Each end of a laminator's two conveyor tables that faces away from the press has two openings side by side, 1,110 mm wide and 500 mm high, between welded tubes 60 mm deep, and every opening needs a removable cover. Its face should stand 15 mm proud of the frame, as the table's doors do, and no screw should show from outside: M4 threads wait in the tubes at both sides of the opening, 18 mm behind the frame's outer face and 80 mm from its upper and lower edges, and are reached from within the table. The cover bears no load but a chance knock, in indoor air, and 240 are made a year.

A flat sheet would need screws through its face and would drum. This cover is a pan of 1.5 mm DC01 instead, laser-cut, with four flanges bent back 45 mm. They stiffen the face, and the two at the sides take the screws from inside.

The screw holes lie 33 mm behind the face: 15 mm that stand proud and 18 mm to the threads. That leaves 12 mm of flange beyond them.

At 1,108 × 498 mm the pan has 1 mm of play on every side, so it goes into a frame that welding has pulled slightly. The screws then draw its side flanges out against the tubes. Their holes are 5 mm for M4, which takes up some scatter in the threads. The flanges stop short of each other at the corners, so they bend freely and need no welding. White powder coating protects the sheet.

CAD program (build123d, mm):

```python
"""End panel."""

from build123d import *

X = Vector(1, 0, 0)
Z = Vector(0, 0, 1)
SIDES = (-1, 1)
CUT = Mode.SUBTRACT
SKIN = 1.5  # doors, panels and covers
WIDE = {4: 5, 8: 11}  # clearance holes that take up the scatter of a welded frame
TABLE_Y = 1200
TUBE = 60
INNER_Y = TABLE_Y - TUBE
SILL_TOP = 100
CROSS_RAIL_Z = 630
END_OPENING = CROSS_RAIL_Z - TUBE / 2 - SILL_TOP
PANEL_DEPTH, PANEL_SCREW_DEPTH, PANEL_SCREW_EDGE = 45, 33, 80  # inset pans stand 15 proud of the frame
PANEL_PLAY = 2  # of an inset pan in its opening; the screws draw its flanges out to the posts
END_PANEL_W = INNER_Y - TUBE / 2 - PANEL_PLAY


def boss(d, length, places=((0, 0, 0),), along=Z, mode=Mode.ADD):
    with Locations(*(Plane(origin=Vector(p), z_dir=along) for p in places)):
        Cylinder(d / 2, length, align=(Align.CENTER, Align.CENTER, Align.MIN), mode=mode)


def drill(d, depth, places=((0, 0, 0),), along=Z):
    boss(d, depth, places, along, CUT)


def folded(points, t, length, plane=Plane.XZ, radius=None):
    """Sheet along a middle line, centred on the plane; the inside radius is one thickness unless given."""
    with BuildSketch(plane.offset(-length / 2)) as section:
        with BuildLine():
            FilletPolyline(*points, radius=radius or 1.5 * t)
        trace(line_width=t)
    extrude(section.sketch, length, dir=plane.z_dir)


def pan(w, h, depth, t=SKIN):
    """A sheet with its face on z = 0 and four flanges folded back, relieved at the corners."""
    for span, length, plane in ((w, h, Plane.XZ), (h, w, Plane.YZ)):
        half = (span - t) / 2
        folded([(-half, -depth), (-half, -t / 2), (half, -t / 2), (half, -depth)], t, length - 4 * t, plane)


def inset_panel(w, h):
    pan(w, h, PANEL_DEPTH)
    drill(WIDE[4], w, [(-w / 2, s * ((h + PANEL_PLAY) / 2 - PANEL_SCREW_EDGE), -PANEL_SCREW_DEPTH) for s in SIDES], X)


with BuildPart() as p:
    inset_panel(END_PANEL_W, END_OPENING - PANEL_PLAY)

result = p.part
```
